- In three joints of a robot arm, a steel cable tube runs through the hollow motor shaft and turns with the output flange. This part holds the tube's front end and shuts the flange's screw well, which is open to gear grease.
- Datum: the flange's front face, z inward.
- Well: 54 mm diameter. Screw heads on a 40 mm circle (30 mm in one joint) reach up to z = 5.
- Three M3 threads on a 62 mm circle, 120° apart.
- Behind the well, a steel clamp has a bore of 16.5 mm up to about z = 33.
- The tube is 11.96 mm outside up to z = 27, and widens to 12.01 mm by z = 28. It starts at z = 21 and is bonded in. Its wires, in a sleeve of 9.2 mm that ends at z = 3.5, leave toward the front and twist by half a turn or more.
- In front, an opening of 71 mm diameter.
- Light loads. 1,500 a year.

One part does both jobs: a lid with a long nose. Lid and tube socket must share an axis, or the tube would wobble inside the spinning shaft. So I turn pilot, O-ring groove and socket from 6061 bar in one chucking.

The pilot is 53.98 mm in the 54 mm well, and 4.5 mm long, which stays 0.5 mm clear of the screw heads. Its groove is 2 mm wide and squeezes a 1.5 mm cord by 23 % against the well's wall. A brim of 68 mm, 2.5 mm thick, takes three M3 screws and passes the 71 mm opening.

The nose is 16 mm in diameter, 0.25 mm clear of the clamp's bore a side. It ends 27 mm behind the flange's face, in a socket of 12 mm, 6 mm deep, for the bonded tube. It stops there because the tube then widens: with a nose 2 mm longer, the socket's mouth would bind on the wider part, by 0.01 mm.

The wires' way is 10 mm wide, so the sleeve passes. It opens to 22 mm at the mouth, in a radius of 6 mm, so that twisting wires don't rub on a sharp edge. A 45° cone to the same 22 mm would miss this: it leaves a corner where it meets the bore, just where the sleeve ends.

The model, in CadQuery:

```python
"""Tube holder. z points inward; the flange's front face lies at z = -18."""

import cadquery as cq

GEAR_FIT = 0.02  # play of the pilot in the well, on the diameter, finished to H7/g6
LEAD = 0.5  # lead-in chamfer
CLEARANCE = 3.4  # for M3
TUBE_D = 12
TUBE_Z = -11
WELL_D = 54
FLANGE_HUB_Z = -18
HOLDER_D, HOLDER_T, HOLDER_PILOT, HOLDER_GROOVE_Z = 68, 2.5, 4.5, FLANGE_HUB_Z + 1.2  # the tube holder shuts that well
HOLDER_NOSE_D, HOLDER_END, HOLDER_BORE, HOLDER_FLARE = 16, 9, 10, 6  # the nose ends where the tube starts to widen; the flare is a radius
HOLDER_PCD = 62
GROOVE_W = 2
GROOVE_H = 1.15
SETBACK = 14
RIM_EDGE = 0.3  # chamfer
NOSE_ROOT = 1  # radius


def tube_holder_body():
    """Brim, pilot, and the nose that reaches into the steel clamp's bore to hold the cable tube; the wires leave by a flared mouth."""
    front, back, pilot_r, floor = FLANGE_HUB_Z - HOLDER_T, FLANGE_HUB_Z + HOLDER_PILOT, (WELL_D - GEAR_FIT) / 2, TUBE_Z + SETBACK
    return (
        cq.Workplane("XZ")
        .moveTo(HOLDER_BORE / 2, floor)
        .lineTo(HOLDER_BORE / 2, front + HOLDER_FLARE)
        .tangentArcPoint((HOLDER_FLARE, -HOLDER_FLARE))
        .lineTo(HOLDER_D / 2 - RIM_EDGE, front)
        .lineTo(HOLDER_D / 2, front + RIM_EDGE)
        .lineTo(HOLDER_D / 2, FLANGE_HUB_Z)
        .lineTo(pilot_r, FLANGE_HUB_Z)
        .lineTo(pilot_r, back - LEAD)
        .lineTo(pilot_r - LEAD, back)
        .lineTo(HOLDER_NOSE_D / 2 + NOSE_ROOT, back)
        .tangentArcPoint((-NOSE_ROOT, NOSE_ROOT))
        .lineTo(HOLDER_NOSE_D / 2, HOLDER_END - LEAD)
        .lineTo(HOLDER_NOSE_D / 2 - LEAD, HOLDER_END)
        .lineTo(TUBE_D / 2 + LEAD, HOLDER_END)
        .lineTo(TUBE_D / 2, HOLDER_END - LEAD)
        .lineTo(TUBE_D / 2, floor)
        .close()
        .revolve(360, (0, 0), (0, 1))
    )


# For an O-ring that seals in the well
rim_groove = (
    cq.Workplane("XY", origin=(0, 0, HOLDER_GROOVE_Z))
    .circle(WELL_D / 2)
    .circle(WELL_D / 2 - GROOVE_H)
    .extrude(GROOVE_W)
)

holes = (
    cq.Workplane("XY", origin=(0, 0, FLANGE_HUB_Z))
    .polarArray(HOLDER_PCD / 2, 0, 360, 3)
    .circle(CLEARANCE / 2)
    .extrude(-HOLDER_T)
)

result = tube_holder_body().cut(rim_groove).cut(holes)
```
